Spilled samples must run off a centrifuge's motor into the bowl round it, while cooling air still rises beside the motor into the bowl. All heights are from the motor's top face: the motor is 80 mm across, with a nose 30 mm across and 5 mm high; the rotor's hub turns 9 mm above the face; the bowl has a 92 mm hole for the motor, ringed by a kerb whose top is 100 mm across and 40 mm below the face, and which slopes at 45 degrees to the bowl's floor at 48 mm below. The part is fitted from above once the motor stands in the bowl, sways with the motor by 0.6 mm, is wiped with 70% ethanol at 5 to 40 °C, and is needed 3,000 times a year.

Water has to be kept out where air must get in, so the cover is an umbrella. Its hem is 120 mm across inside and overhangs the kerb. It hangs 44 mm below the motor's top face, which is 4 mm lower than the kerb's top and 4 mm above the bowl's floor. Drops fall outside the kerb, and air passes through a gap of about 4 mm that a sway of 0.6 mm can't close.

The cover is wider than the 92 mm hole, so it can't come up with the motor and is a separate part.

I compression mould it in EPDM, which bears ethanol and the motor's warmth. The wall is 2 to 2.5 mm thick throughout, and the cone widens downward, so it leaves the mould freely. A collar with a 30.2 mm bore fits the motor's nose, with room for a film of sealant. It ends level with the nose, 4 mm below the turning hub.

The model, in build123d:

```python
"""Motor cover, upright on the motor's axis. Here z = 0 is the bench under the centrifuge's feet, and the motor's top face is at z = 115."""

from build123d import *

FLOOR = 15
BOWL_FLOOR = 67
KERB_R = 50
KERB_H = 8
BASE_T = 2
BASE_TOP = FLOOR + BASE_T
PLATE_T = 3
MOTOR_D = 80
MOTOR_H = 70
NOSE_D = 30
NOSE_H = 5
MOUNT_H = 25
PLATE_Z = BASE_TOP + MOUNT_H
MOTOR_Z = PLATE_Z + PLATE_T


def turned(*points):
    """A solid of revolution about z through (r, z), or (r, z, corner radius)."""
    with BuildPart() as part:
        with BuildSketch(Plane.XZ) as section:
            Polygon(*[p[:2] for p in points], align=None)
            for r, z, radius in (p for p in points if len(p) == 3):
                fillet(section.vertices().sort_by_distance((r, z))[0], radius)
        revolve(axis=Axis.Z)
    return part.part


neck, shoulder, hem, top, low = NOSE_D / 2 + 0.1, MOTOR_D / 2 + 5, KERB_R + 10, MOTOR_Z + MOTOR_H, BOWL_FLOOR + KERB_H / 2

result = turned((neck, top), (shoulder, top, 4), (hem, low), (hem + 2.1, low), (shoulder + 1.5, top + 2, 6), (neck + 2.5, top + 2, 1), (neck + 2.4, top + NOSE_H), (neck, top + NOSE_H))
```
